The fixed part of a small outrunner motor: it stands on a quadcopter's arm, carries the stator and holds both shaft bearings. Heights are from the arm's upper face.

- Arm: flat; four M3 screws from below on a 16 mm circle, reaching 4 mm above the face.
- Bearings: 4 x 9 x 4 mm, at 2 to 6 and 9 to 13 mm. Thrust of 15 N pulls the lower one upward.
- Stator: 11 mm bore, 6.3 to 12.3 mm high, coil ends down to 4.7 mm; it reacts 0.15 N m.
- Turning ring: 29 mm outside, 26.5 mm inside, lower edge at 4.2 mm.
- Three 1.8 mm leads leave side by side toward the arm.

The winding gets hot, and the arm covers most of the underside, so cooling air comes in mainly from the side, just above it. Quantity: 1,200 a year.

Round seats on one axis call for turning; the openings are milled afterwards. 7075-T6 keeps a thin bearing tube strong: it is 10.96 mm outside, with 8.99 mm seats for a light press, so its wall is just under 1 mm. Between the seats a land of 8 mm bore stops both bearings, and the propeller's pull ends there.

A step 12.4 mm across sets the stator at 6.3 mm, so the coil ends hang 0.9 mm above the floor. Bonded on the tube, the stator's 0.15 N m is only 27 N at that radius.

The floor is 3.8 mm high, 0.4 mm under the turning ring, and its full height is threaded for the M3 screws. Scallops and four wider vents, 2.7 mm high, let air in under the rim. Three windows and four slots take it up to the winding and leave spokes between them. A 7.6 mm notch lets the leads out.

The model, in build123d:

```python
"""Motor base."""

import math
from build123d import *

MOTOR_PCD = 16
BASE_D, BASE_FOOT_D, BASE_H, BASE_BEVEL_H = 28.4, 25, 3.8, 1.8
SCALLOP_D, SCALLOP_H, SCALLOP_RADIUS, SCALLOP_STEP = 2.2, 2.7, 13.2, 15
VENT_W, VENT_RADIUS, VENT_R = 7.4, 11, 1.6
AIR_WINDOW, AIR_WINDOW_TO, AIR_WINDOW_R = ((6.8, 2.7), (12.2, 4.3)), 13, 1.7
AIR_SLOT_RADIUS, AIR_SLOT_L, AIR_SLOT_W = 12.1, 3.6, 2
LEAD_NOTCH_W, LEAD_NOTCH_FROM, LEAD_NOTCH_R = 7.6, 8.6, 1.6
TUBE_D, TUBE_STEP_D, TUBE_TOP = 10.96, 12.4, 13  # bearing tube
BEARING_D = 9
BEARING_W = 4
BEARING_LAND_D = 8
BEARING_SEAT_D = BEARING_D - 0.01  # light press
Z_BEARINGS = (2, TUBE_TOP - BEARING_W)
LEAD_IN = 0.3
Z_STATOR = 6.3


def polar(r, angle):
    return r * math.cos(math.radians(angle)), r * math.sin(math.radians(angle))


MOTOR_HOLES = [polar(MOTOR_PCD / 2, 45 + 90 * k) for k in range(4)]
AIR_ANGLES = (-90, 0, 90)
SCALLOP_ANGLES = [a + k * SCALLOP_STEP for a in AIR_ANGLES for k in (-1, 0, 1)]


def outline(corners):
    """A face through corners (x, y) or (x, y, radius)."""
    with BuildSketch() as s:
        with BuildLine():
            FilletPolyline(*[c[:2] for c in corners], radius=[c[2] if len(c) > 2 else 0 for c in corners], close=True)
        make_face()
    face = s.face()
    return face if face.normal_at().Z > 0 else -face


def both_sides(half):
    """Corners of the +y half, in order, and their mirror images."""
    return half + [(c[0], -c[1], *c[2:]) for c in reversed(half) if c[1]]


def turned(profile):
    """A solid about z from corners (r, z) or (r, z, radius)."""
    return revolve(Plane.XZ * outline(profile), Axis.Z, mode=Mode.PRIVATE)


def air_window():
    """Between two spokes of the base, about +x."""
    return outline(both_sides([*[(*c, AIR_WINDOW_R) for c in AIR_WINDOW], (AIR_WINDOW_TO, 0, AIR_WINDOW_TO - 2)]))


def base_scallops():
    """Under the rim: a wide vent outside each screw hole, and three scallops between two vents on every side but the leads'."""
    with BuildSketch() as s:
        with PolarLocations(VENT_RADIUS, 4, 45):
            RectangleRounded(BASE_D / 4, VENT_W, VENT_R, align=(Align.MIN, Align.CENTER))
        for angle in SCALLOP_ANGLES:
            with Locations(Rot(0, 0, angle) * Pos(SCALLOP_RADIUS + 2, 0)):
                SlotCenterToCenter(4, SCALLOP_D)
    return s.sketch


seat, land, tube, c = BEARING_SEAT_D / 2, BEARING_LAND_D / 2, TUBE_D / 2, LEAD_IN
low, high = Z_BEARINGS[0] + BEARING_W, Z_BEARINGS[1]
with BuildPart() as p:
    add(turned([(seat + c, 0), (BASE_FOOT_D / 2, 0), (BASE_D / 2, BASE_BEVEL_H), (BASE_D / 2, BASE_H), (TUBE_STEP_D / 2, BASE_H),
                (TUBE_STEP_D / 2, Z_STATOR), (tube, Z_STATOR), (tube, TUBE_TOP - c), (tube - c, TUBE_TOP), (seat + c, TUBE_TOP),
                (seat, TUBE_TOP - c), (seat, high), (land, high), (land, low), (seat, low), (seat, c)]))
    with BuildSketch():
        add(base_scallops())
    extrude(amount=SCALLOP_H, mode=Mode.SUBTRACT)
    with BuildSketch():
        with Locations(*MOTOR_HOLES):
            Circle(3 / 2)
        with Locations(*[Rot(0, 0, a) for a in AIR_ANGLES]):
            add(air_window())
        with PolarLocations(AIR_SLOT_RADIUS, 4, 45):
            SlotCenterToCenter(AIR_SLOT_L, AIR_SLOT_W, rotation=90)
        with Locations((-LEAD_NOTCH_FROM, 0)):
            RectangleRounded(BASE_D / 2, LEAD_NOTCH_W, LEAD_NOTCH_R, align=(Align.MAX, Align.CENTER))
    extrude(amount=BASE_H, mode=Mode.SUBTRACT)

result = p.part
```
